A small portal over a chain wheel stands on two legs 160 mm apart, and this one also holds the sensors that watch the passing holders; one is made a year. With the foot's centre as datum and x pointing away from the wheel, the beam's underside is at z 237, and M8 screws come up through the deck and down through the beam on the leg's axis. A 5 mm dowel stands 8 mm out of the deck at (9.5, 9.5). Along x, at y -6.8, a 6.5 mm sensor barrel sits at z 90.7 and a 3 mm fibre head at z 107.5, both adjustable lengthwise; a sensor mount with M4 screws sits on the outer side at y 5, z 175 and 187. The portal's cylinder pushes with 121 N, up to 60 mm off the legs' plane.

Strength hardly matters here: 121 N x 60 mm is 7.3 N m, about 2 MPa in a 30 mm square bar even if one leg took it all. What counts is metal for threads and bores, and a tube would offer none. So the leg is solid bright S235 bar, sawn a little long and milled square at both ends to 237 mm, since a foot only 0.1 mm out over its 30 mm would lean the top by 0.8 mm. The holes are drilled on the same mill by its readout; a jig would not pay for one leg a year.

Each end has an M8 thread 18 mm deep. One screw alone would let the leg turn and swing the sensors off their target, so a 5.1 mm hole in the foot takes the dowel.

The two sensors slide in through bores of 6.6 and 3.1 mm, which let their distance from the chain be set. M4 threads from the rear face run into both bores, and a set screw in each clamps the barrel. Two more M4 threads, 10 mm deep, take the mount on the outer side. The leg is blackened, which adds almost nothing to its sizes.

CAD program (FreeCAD, mm):

```python
"""Sensor leg."""

import FreeCAD as App
import Part
from FreeCAD import Vector

UP = Vector(0, 0, 1)
DOWN = Vector(0, 0, -1)
LEFT = Vector(-1, 0, 0)
FRONT = Vector(0, -1, 0)
THREAD_PITCH = {3: 0.5, 4: 0.7, 5: 0.8, 6: 1.0, 8: 1.25, 12: 1.75}
TUBE = 40
FRAME_Z, LEG = 150, 780
SILL_Z = FRAME_Z + TUBE
RAIL_Z = SILL_Z + LEG
TOP_Z = RAIL_Z + TUBE
PITCH = 12.7
ROW = 13.92
PIN_LENGTH = 31
TAB_HOLE_Z = (25.4 + ROW) / 2
CHAIN_Z = 1096
HOLDER_H = 18
HOLDER_TOP = CHAIN_Z + PIN_LENGTH / 2 + HOLDER_H
REAR_Y = 905
DECK_T = 15
DECK_Z = TOP_Z + DECK_T
PORTAL_BAR = 30
PORTAL_TOP = 1292
PORTAL_Y = 915
PORTAL_LEG = PORTAL_TOP - PORTAL_BAR - DECK_Z
DOWEL = 5
DOWEL_OFFSET = 9.5
LOCATOR_Z = CHAIN_Z + TAB_HOLE_Z
FIBRE_Z, FIBRE_HEAD = HOLDER_TOP + 3, (3, 20)


def drilled(d, spots, along, depth, through=True):
    tools = []
    for at in spots:
        start = Vector(*at)
        tools.append(Part.makeCylinder(d / 2, depth, start, along))
        if not through:
            tools.append(Part.makeCone(d / 2, 0, 0.3 * d, start + along * depth, along))
    return tools


def tapped(m, spots, along, depth, through=False):
    tools = drilled(m, spots, along, depth)
    if not through:
        pitch = THREAD_PITCH[m]
        core = round(m - pitch + 0.001, 1)
        ends = [Vector(*at) + along * depth for at in spots]
        tools += drilled(core, ends, along, 3 * pitch, through=False)
    return tools


PORTAL_LEG_HOLES = (tapped(8, [(0, 0, 0)], UP, 18) + tapped(8, [(0, 0, PORTAL_LEG)], DOWN, 18)
                    + drilled(DOWEL + 0.1, [(DOWEL_OFFSET, DOWEL_OFFSET, 0)], UP, 10, through=False))
SENSOR_Z, SENSOR_Y, COUNTER_D = 1200, REAR_Y + PITCH / 4 - PORTAL_Y, 6.5
SENSOR_LEG_HOLES = (PORTAL_LEG_HOLES + drilled(FIBRE_HEAD[0] + 0.1, [(PORTAL_BAR / 2, SENSOR_Y, FIBRE_Z - DECK_Z)], LEFT, PORTAL_BAR)
                    + drilled(COUNTER_D + 0.1, [(PORTAL_BAR / 2, SENSOR_Y, LOCATOR_Z - DECK_Z)], LEFT, PORTAL_BAR)
                    + tapped(4, [(0, PORTAL_BAR / 2, LOCATOR_Z - DECK_Z)], FRONT, 20, True) + tapped(4, [(0, PORTAL_BAR / 2, FIBRE_Z - DECK_Z)], FRONT, 21, True)
                    + tapped(4, [(PORTAL_BAR / 2, 5, SENSOR_Z - DECK_Z + dz) for dz in (0, 12)], LEFT, 10))

bar = Part.makeBox(PORTAL_BAR, PORTAL_BAR, PORTAL_LEG, Vector(-PORTAL_BAR / 2, -PORTAL_BAR / 2, 0))

result = bar.cut(SENSOR_LEG_HOLES)
Part.show(result)
```
